Between the two wheels on each side of a tracked pool robot is an open gap that would catch fingers and leaves. Cover it, 40,000 times a year, with something a workshop can take off. Distances count outward from the chassis's side wall and from the point midway between the axles. The axles lie 100 mm to either side. Each has a wheel flange of 78 mm radius up to 34 mm out, then a cap of 75 mm radius up to 47.5 mm. The track passes 78 mm above and below, up to 35 mm out, and its 4 mm cogs end at 31 mm. The wall offers two tapered pins, 9.7 mm thick and 7 mm long, 35 mm above and below the middle, and a central window 17 mm long and 11 mm high in 3.2 mm of wall, with 8.6 mm of depth in all; the space behind it is open downward. Nothing may rub.

The cover has to fill an hourglass between two round wheels, so its sides are arcs about the axles. They stay 1.7 mm off the wheel flanges at the back and at least 4.7 mm off the caps. Its top and bottom edges keep 2.5 mm from the track, and its back begins at 33.6 mm, beyond the cogs.

It is a 2 mm ABS shell, injection moulded with the visible face in the cavity. The face is dished and ends at 47 mm, just inside the caps, which therefore take the knocks.

Two hollow posts reach back over the pins and fix the position. Between them, two legs snap into the window, so no screw is needed. Each leg is 3 mm thick and springs over about 46 mm. Its hook overlaps the wall by some 0.7 mm, which strains the leg by 1.5 × 3 × 0.7/46², or 0.15%. The hooks hold square; a thin forked blade, pushed up behind the wall, presses them together to free the panel. Two slides cut the notches behind the hooks.

The model, in CadQuery:

```python
"""Side panel."""

from math import radians, sqrt, tan
import cadquery as cq

SIDES = (-1, 1)
DRAFT = 0.6
AXLE_X = 100.0
PANEL_H, PANEL_FACE, PANEL_BACK, PANEL_ARC, PANEL_WAIST, PANEL_MOUTH = 75.5, 47.0, 33.6, 81.3, 14.5, 43.5
PANEL_POST, PANEL_CLIP = 35.0, 8.5


def slope(angle):
    return tan(radians(angle))


def hourglass(z, waist, mouth, high):
    return (
        cq.Workplane("XY", origin=(0, 0, z))
        .moveTo(mouth, -high)
        .threePointArc((waist, 0), (mouth, high))
        .lineTo(-mouth, high)
        .threePointArc((-waist, 0), (-mouth, -high))
        .close()
        .val()
    )


def panel_body(inset):
    def plan(z, r, high, tip):
        r, high = r + inset, high - inset
        y = sqrt(r**2 - (AXLE_X - tip) ** 2)
        return (
            cq.Workplane("XY", origin=(0, 0, z))
            .moveTo(tip, y)
            .threePointArc((AXLE_X - r, 0), (tip, -y))
            .lineTo(tip, -high)
            .lineTo(-tip, -high)
            .lineTo(-tip, -y)
            .threePointArc((r - AXLE_X, 0), (-tip, y))
            .lineTo(-tip, high)
            .lineTo(tip, high)
            .close()
            .val()
        )

    block = cq.Solid.makeLoft([
        plan(PANEL_BACK - inset, PANEL_ARC - 1.6, PANEL_H, 68 - 3 * inset),
        plan(PANEL_FACE - inset, PANEL_ARC - 0.3, PANEL_H - 0.5, 66.5 - 4 * inset),
    ], True)
    dish = cq.Solid.makeLoft([
        hourglass(PANEL_FACE + 1 - inset, PANEL_WAIST + 1 + inset / 2, PANEL_MOUTH + 5.5 + inset / 2, 80),
        hourglass(PANEL_FACE - 9 - inset, PANEL_WAIST - 9 + inset / 2, PANEL_MOUTH - 4.5 + inset / 2, 80),
    ], True)
    floor = [(y, PANEL_FACE - inset - depth) for y, depth in ((-81, 7.5), (-55, 3.6), (0, 2), (55, 3.6), (81, 7.5))]
    above = (
        cq.Workplane("YZ", origin=(-60, 0, 0))
        .moveTo(*floor[0])
        .spline(floor[1:], includeCurrent=True)
        .lineTo(81, 60)
        .lineTo(-81, 60)
        .close()
        .extrude(120)
    )
    body = cq.Workplane(obj=block).cut(cq.Workplane(obj=dish).intersect(above))
    if inset:
        return body

    def blended(edge):
        m = edge.positionAt(0.5)
        return abs(m.y) < 1 and abs(m.x) < PANEL_WAIST + 1 and m.z > PANEL_BACK

    return body.edges().filter(blended).fillet(2.5)  # blends of the dish


def make_leg():
    height = PANEL_FACE - 3.5 + 8
    inset = height * slope(DRAFT)
    leg = (
        cq.Workplane("XY", origin=(PANEL_CLIP - 0.3, 0, PANEL_FACE - 3.5))
        .rect(3, 11.2)
        .workplane(offset=-height)
        .rect(3 - 2 * inset, 11.2 - 2 * inset)
        .loft(ruled=True)
    )
    for outline in (
        [(PANEL_CLIP + 2, -3.5), (PANEL_CLIP - 0.1, -3.5), (PANEL_CLIP - 0.1, 0.3), (PANEL_CLIP + 2, 2.4)],
        [(PANEL_CLIP + 2, -1.5), (PANEL_CLIP - 0.4, -8.1), (PANEL_CLIP + 2, -8.1)],
    ):
        leg = leg.cut(cq.Workplane("XZ").polyline(outline).close().extrude(7, both=True))
    return leg


def make_side_panel():
    """z = 0 is the chassis's side wall."""
    posts = [(0, s * PANEL_POST) for s in SIDES]
    panel = (
        panel_body(0)
        .cut(panel_body(2))
        .union(cq.Workplane("XY").pushPoints(posts).circle(13.4 / 2).extrude(PANEL_FACE - 4, taper=-DRAFT))
        .cut(cq.Workplane("XY").pushPoints(posts).circle(10 / 2).extrude(PANEL_FACE - 5.2, taper=DRAFT))
    )
    leg = make_leg()  # two legs snap into a window of the chassis
    return panel.union(leg).union(leg.rotate((0, 0, 0), (0, 0, 1), 180))


result = make_side_panel()
```
